The lower deck of a folding quadcopter carries its arms, legs, battery and gimbal. Datum: craft centre, x aft, y right, mm.

- M3 spacers above: (-160, ±47), (-83, ±67), (-28, ±50), (141, ±33), (167, 0).
- Arm journals, 6.9 diameter: (-118, ±78), heading ±120°, folding 112° aft; (-1, ±50), heading ±45°, folding 45°.
- Behind each journal, a 7 mm peg at radius 17 must stop the arm at both ends, and a 4 mm dog at radius 8.5 must lock it there.
- Leg brackets below, M3 from above, heads flush: (-56.2, ±48.3), (-47.6, ±37.3), (106, 0), (92, 0). Landing puts 13 N m on each.
- Clinched standoffs, of the hardened grade that clinches in 7075, for 4.2 mm holes: 45 mm square about (-122, 0).
- Battery strap, 25 wide: (34, ±30).
- Grommets for 40 × 16 ovals, long side across: (-60, 0), (-162, 0).
- Dry outdoor use; 150 a year.

Landing sets the material. Spread over a band of plate 50 mm wide, 13 N m gives 13,000 / (50 × 2² / 6) = 390 MPa in 2 mm sheet. 7075-T6 bears that; phenolic laminate would break, and 1.5 mm of 7075 would yield at 690 MPa.

The plate is routed from sheet and anodised. All features are through cuts, apart from six 90° countersinks that sink the bracket screws flush.

Each pivot has a 7 mm hole, a curved slot 7.4 mm wide whose ends stop the peg, and two 4.1 mm holes for the dog, one for each end of travel. About 3 mm of metal stays between pivot hole and dog hole.

Six windows with 6 mm corners take out weight between the load points. The outline, about 352 × 185 mm, follows the pivots and spacers, with its corners rounded to 4 mm. A further pair of slots lies at x = 110.

CAD program (CadQuery, mm):

```python
"""Lower plate."""

import math
import cadquery as cq

M3_CLEAR = 3.3
PLATE_T = 2
PLATE_EDGE = [(-176, 28), (-165, 52), (-146, 73), (-139, 88), (-110, 93), (-98, 80), (-22, 58), (-1, 66), (75, 47), (93, 49), (104, 55), (135, 42), (163, 34), (176, 10), (173, 3)]
PLATE_R = 4
SPACERS = [(x, s * y) for x, y in ((-160, 47), (-83, 67), (-28, 50), (141, 33)) for s in (-1, 1)] + [(167, 0)]
BATTERY_SIZE = (138, 57, 76)
STRAP_X = 34
STRAP_Y = BATTERY_SIZE[1] / 2 + 1.5
STRAP_W = 25
SINK_D = 6  # takes an ISO 14581 M3 head flush
CLINCH_HOLE = 4.2  # M3 self-clinching standoff
GROMMETS = [(-60, 0), (-162, 0)]
GROMMET_HOLE = (40, 16)
WINDOWS = [(-122, 0, 36, 36), (-126, -42, 48, 22), (-126, 42, 48, 22), (-84, 0, 16, 56), (-19, 0, 40, 22), (29, 0, 40, 22)]  # x, y, length, width
FRONT_PIVOT, FRONT_HEADING, FRONT_FOLD = (-118, 78), 120, 112
REAR_PIVOT, REAR_HEADING, REAR_FOLD = (-1, 50), 45, 45
ARMS = {
    "front left": (FRONT_PIVOT[0], -FRONT_PIVOT[1], -FRONT_HEADING, FRONT_FOLD),
    "front right": (*FRONT_PIVOT, FRONT_HEADING, -FRONT_FOLD),
    "rear left": (REAR_PIVOT[0], -REAR_PIVOT[1], -REAR_HEADING, REAR_FOLD),
    "rear right": (*REAR_PIVOT, REAR_HEADING, -REAR_FOLD),
}
PIVOT_D = 7
STOP_R = 17
PEG_D = 7
STOP_SLOT_W = 7.4
LOCK_PLAY = 0.1
DOG_R = 8.5
DOG_D = 4
LEGS = [(-63, -57, -128), (-63, 57, 128), (117, 0, 0)]
BRACKET_SCREWS = (-11, -25)
PAN_X = -122
BOARD_SQUARE = 45


def both_sides(half):
    """A closed outline, anticlockwise, from its right half listed nose to tail."""
    return [(x, -y) for x, y in half] + half[::-1]


def mirrored(x, y):
    return [(x, y), (x, -y)]


def polar(x, y, r, angle):
    """The point at distance r and angle from (x, y)."""
    return (x + r * math.cos(math.radians(angle)), y + r * math.sin(math.radians(angle)))


def plate_blank():
    outline = both_sides(PLATE_EDGE)
    profile = cq.Sketch().polygon([*outline, outline[0]]).vertices().fillet(PLATE_R)
    return (
        cq.Workplane("XY")
        .placeSketch(profile)
        .extrude(PLATE_T)
        .pushPoints(SPACERS)
        .circle(M3_CLEAR / 2)
        .cutThruAll()
        .pushPoints([arm[:2] for arm in ARMS.values()])
        .circle(PIVOT_D / 2)
        .cutThruAll()
    )


def stop_slot(x, y, start, sweep):
    """A round-ended slot along an arc about (x, y)."""
    inner, outer = STOP_R - STOP_SLOT_W / 2, STOP_R + STOP_SLOT_W / 2
    middle, end = start + sweep / 2, start + sweep
    ahead = math.copysign(90, sweep)
    start_tip = polar(*polar(x, y, STOP_R, start), STOP_SLOT_W / 2, start - ahead)
    end_tip = polar(*polar(x, y, STOP_R, end), STOP_SLOT_W / 2, end + ahead)
    return (
        cq.Workplane("XY")
        .moveTo(*polar(x, y, outer, start))
        .threePointArc(polar(x, y, outer, middle), polar(x, y, outer, end))
        .threePointArc(end_tip, polar(x, y, inner, end))
        .threePointArc(polar(x, y, inner, middle), polar(x, y, inner, start))
        .threePointArc(start_tip, polar(x, y, outer, start))
        .close()
        .extrude(PLATE_T)
    )


def bracket_holes():
    return [polar(x, y, s, a) for x, y, a in LEGS for s in BRACKET_SCREWS]


plate = (
    plate_blank()
    .center(PAN_X, 0)
    .rarray(BOARD_SQUARE, BOARD_SQUARE, 2, 2)
    .circle(CLINCH_HOLE / 2)
    .cutThruAll()
    .center(-PAN_X, 0)
)

for x, y, heading, fold in ARMS.values():  # the ends of these slots stop the arms
    play = math.copysign(math.degrees((STOP_SLOT_W - PEG_D) / 2 / STOP_R), fold)
    plate = (
        plate.cut(stop_slot(x, y, heading + 180 + play, fold - 2 * play))
        .pushPoints([polar(x, y, -DOG_R, heading + angle) for angle in (0, fold)])  # for the lock plate's dog
        .circle((DOG_D + LOCK_PLAY) / 2)
        .cutThruAll()
    )

plate = (
    plate.pushPoints(mirrored(STRAP_X, STRAP_Y))
    .slot2D(STRAP_W + 0.5, 3.5)
    .cutThruAll()
    .pushPoints(mirrored(110, 30))
    .slot2D(22, 3.5, 90)
    .cutThruAll()
    .pushPoints(GROMMETS)
    .slot2D(*GROMMET_HOLE, 90)
    .cutThruAll()
)

for x, y, length, width in WINDOWS:
    window = cq.Workplane("XY").center(x, y).rect(length, width).extrude(PLATE_T).edges("|Z").fillet(6)
    plate = plate.cut(window)

result = (
    plate.faces(">Z")
    .workplane(origin=(0, 0, PLATE_T))
    .pushPoints(bracket_holes())
    .cskHole(M3_CLEAR, SINK_D, 90)
)
```
